Two of these arms, 32 mm apart, carry a tracked robot's idler wheels above its plate. Twenty a year, one part for both sides.

Datum is the idler axis: y toward the drive end, z away from the plate, whose face is at z = -39.9. A 4.8 mm ABS pin is cemented in at the datum. Spring pins for 4.9 mm holes tie the arms at (15.5, -28.0) and (-11.8, 8.1). A cross axle, 4.8 mm with 1.8 mm ribs, is gripped at (-19.7, 9.2); one rib falls 8 degrees toward the drive end. M3 screws come up through the plate at y = 20.7 and 31.7.

A battery's flat face rests against the arm, 3.7 mm from the datum on its -y side, sloping at 61 degrees to the plate. Neighbours leave 8 mm of width. A block slides over both feet from the drive end, 0.25 mm clear of them. Worst load: 14 N, mostly toward the plate, 44 mm outboard of the arm's middle. At the same place the stretched track always pulls with 5.4 N, square to that load: toward the drive wheel, falling 15 degrees to the plate.

The cemented pin decides the material: solvent cement fuses ABS to ABS. All the outline lies in one plane, so the arm is milled from flat plate, 7.8 mm thick to fit the 8 mm space. The foot is then drilled from below.

The long leg slopes at 61 degrees and is 7.4 mm deep, which puts its back flush against the battery. A knee beyond the idler axis turns toward the second tie and the end axle. The cross hole is 0.04 mm tight, so it grips.

The load and the track's pull make 15 N together, which twists and bends the leg with 15 x 44 = 660 N mm. Beside the pin hole 2.5 mm of depth is left, or 25.4 mm³, so the stress is 26 MPa against about 40 for ABS. For that reason there are no spare holes.

The foot is 21 mm long, with 4 mm holes for two melted-in M3 inserts. Against sideways tipping, these share (13.5 + 1.4) x 40 / 3.9 = 153 N, of which the 1.4 is from the track; their hold needs a pull test.

The part in OpenSCAD (millimetres):

```openscad
// Idler arm. Two screws draw its foot onto the plate. It has no idle holes, as the track's pull twists it.
//
// The origin is on the idler axis: x runs down the long leg, y square to it toward the drive end, z across the arm.
// The y values of the foot and its screws count from the drive axis.

$fn = 96;
eps = 0.01;

INSERT_D = 4;
COVER_H = 24;
SHEET = 2;
PLATE_TOP = COVER_H + SHEET;
ARM_SCREW_Y = [-61, -72];
SHAFT_H = 15;  // the drive axis above the plate
AXIS_Z = PLATE_TOP + SHAFT_H;
WHEELBASE = 96;
TRACK_TILT = 15;
IDLER_Y = -WHEELBASE * cos(TRACK_TILT);
IDLER_Z = AXIS_Z + WHEELBASE * sin(TRACK_TILT);
PITCH = 8;
BEAM_W = 7.8;
BEAM_H = 7.4;
BEAM_HOLE = 4.9;
RECESS_D = 6.2;
RECESS_H = 0.8;
KNEE_R = 3;
AXLE_D = 4.8;
AXLE_RIB = 1.8;
MILLED_GRIP = 0.04;
// the arm's foot inside the block
FOOT_HEEL = -78;
FOOT_TOE = -57;
FOOT_H = 6;
TOE_R = 2;
INSERT_HOLE_L = 5;
ARM_RISE = 61;
ARM_BEND = 53;

function polar(length, angle) = length * [cos(angle), sin(angle)];

KNEE = [-PITCH, 0];
TIP = KNEE - polar(2 * PITCH, ARM_BEND);
JOINERS = [[4 * PITCH, 0], KNEE - polar(PITCH, ARM_BEND)];
SIDES = [-1, 1];

// The side of a beam that runs through these points.
module beam_outline(corners) {
    for (i = [0 : len(corners) - 2])
        hull()
            for (p = [corners[i], corners[i + 1]])
                translate(p) circle(d = BEAM_H);
}

// The section of a cross axle, or with play that of its hole.
module cross_section(play = 0, turn = 0) {
    for (angle = [turn, turn + 90])
        rotate(angle)
            hull()
                for (k = SIDES)
                    translate([k * (AXLE_D - AXLE_RIB) / 2, 0])
                        circle(d = AXLE_RIB + play);
}

function in_side_view(y, z) =
    polar(y - IDLER_Y, ARM_RISE) + polar(z - IDLER_Z, ARM_RISE + 90);

ARM_HOLES = [[0, 0], each JOINERS];

// The bent beam, and the foot on which it stands on the plate.
module arm_outline() {
    along = polar(1, ARM_RISE);
    up = polar(1, ARM_RISE + 90);
    heel = in_side_view(FOOT_HEEL, PLATE_TOP);
    toe = in_side_view(FOOT_TOE, PLATE_TOP);
    toe_top = toe + up * FOOT_H;
    ankle = heel - up * (heel.y + BEAM_H / 2) / up.y;
    instep = toe_top - along * (toe_top.y - BEAM_H / 2) / along.y;
    toe_centre = toe_top - TOE_R * (along + up);

    // rounds the knee, the ankle and the instep
    offset(r = -KNEE_R) offset(delta = KNEE_R) {
        beam_outline([TIP, KNEE, JOINERS[0]]);
        polygon([
            [0, -BEAM_H / 2], ankle, heel, toe,
            for (i = [0 : 24]) toe_centre + polar(TOE_R, ARM_RISE + i * 90 / 24),
            instep, [0, BEAM_H / 2]
        ]);
    }
}

difference() {
    linear_extrude(BEAM_W, center = true) arm_outline();

    for (p = ARM_HOLES)
        translate(p) cylinder(d = BEAM_HOLE, h = BEAM_W + 2 * eps, center = true);

    for (k = SIDES)
        translate([TIP.x, TIP.y, k * BEAM_W / 2])
            cylinder(d = RECESS_D, h = 2 * RECESS_H, center = true);

    translate(TIP)
        linear_extrude(2 * BEAM_W, center = true)
            cross_section(-MILLED_GRIP, ARM_BEND);

    // the screw holes rise from the sole, the first through the foot
    depths = [FOOT_H + eps, INSERT_HOLE_L];
    for (i = [0 : 1])
        translate(in_side_view(ARM_SCREW_Y[i], PLATE_TOP))
            rotate([0, 90, ARM_RISE + 90])
                translate([0, 0, -eps])
                    cylinder(d = INSERT_D, h = depths[i] + eps);
}
```
